Four small planet gears would slide off their pins toward the servo that drives them. Design what stops them and keeps their grease off the servo.

It lies between the servo's flat face and the end of a fixed ring gear, in a plastic pocket that is a hexagon 48.5 mm across flats. You may use up to 0.5 mm of length. The planets run on 4 mm pins at a 14.4 mm radius, and their faces sit 0.25 mm behind the ring's end. The sun gear, 20.2 mm over its teeth, is pushed through from the servo side at assembly and turns there afterwards.

Loads are light rubbing only, in grease. 80 a year.

The planets rub on this part, so it must be hard, flat and thin. I cut it by laser from hardened spring steel strip, 0.3 mm thick, which needs no grinding. The burr must come off the cut edges, because the planets run across the rim of the hole.

The outline is a hexagon 48 mm across flats. It has 0.25 mm of room on each side of the pocket and can't turn with the planets. Its corners are rounded to 3 mm, so they stay clear of the pocket's corners even if those come out less than sharp.

The hole is 22 mm. The sun gear passes with 0.9 mm all round, and the steel still reaches 1.4 mm inside the inner edge of each pin, so no planet can leave its pin.

The plate alone doesn't keep all the grease off the servo. The sun's teeth mesh inside the hole, and what they squeeze out there would land on the servo's face. So there is a second piece: a disc of 0.1 mm polyester film, 20.5 mm across with a 9.5 mm hole, stuck to that face round the servo's 9 mm output before the sun goes on. With 0.05 mm of glue it lies 0.15 mm lower than the plate, so the planets rub on the steel and not on the film. Of the 0.55 mm between the face and the sun, that leaves about 0.4 mm free. The disc and the plate can each sit about 0.25 mm off centre. There is 0.75 mm between them, so the disc can't get caught under the steel. The face stays bare for 0.25 mm round the output and for 0.75 mm inside the plate's hole, and grease can still creep in there, so the teeth should get only a thin coat. The disc is flat and round, so these sizes are enough to cut it by, one for each plate. The model below is the steel plate.

CAD program (build123d, mm):

```python
"""Thrust plate."""

import math
from build123d import *

CUT = Mode.SUBTRACT


def polar(radius, angle):
    return radius * math.cos(math.radians(angle)), radius * math.sin(math.radians(angle))


THRUST_T, THRUST_BORE, THRUST_R = 0.3, 22, 3
RING_FLATS = 48


def rod(d, zs, mode=Mode.ADD, on=(Plane.XY,)):
    """A cylinder between two z, on each site."""
    with Locations(*on), Locations((0, 0, sum(zs) / 2)):
        Cylinder(d / 2, abs(zs[1] - zs[0]), mode=mode)


def outline(points, radius=0):
    with BuildSketch(mode=Mode.PRIVATE) as sketch:
        with BuildLine():
            Polyline(*points, close=True)
        make_face()
        if radius:
            fillet(sketch.vertices(), radius)
    return sketch.face()


def slab(points, zs, mode=Mode.ADD, on=Plane.XY, radius=0):
    """An outline with rounded corners, extruded between two heights above a plane."""
    extrude(on.offset(zs[0]) * outline(points, radius), zs[1] - zs[0], dir=on.z_dir, mode=mode)


def hexagon(flats, start=0):
    return [polar(flats / math.sqrt(3), start + 60 * k) for k in range(6)]


with BuildPart() as plate:
    slab(hexagon(RING_FLATS), (0, THRUST_T), radius=THRUST_R)
    rod(THRUST_BORE, (0, THRUST_T), CUT)  # the film disc lies in here, on the servo's face

result = plate.part
```
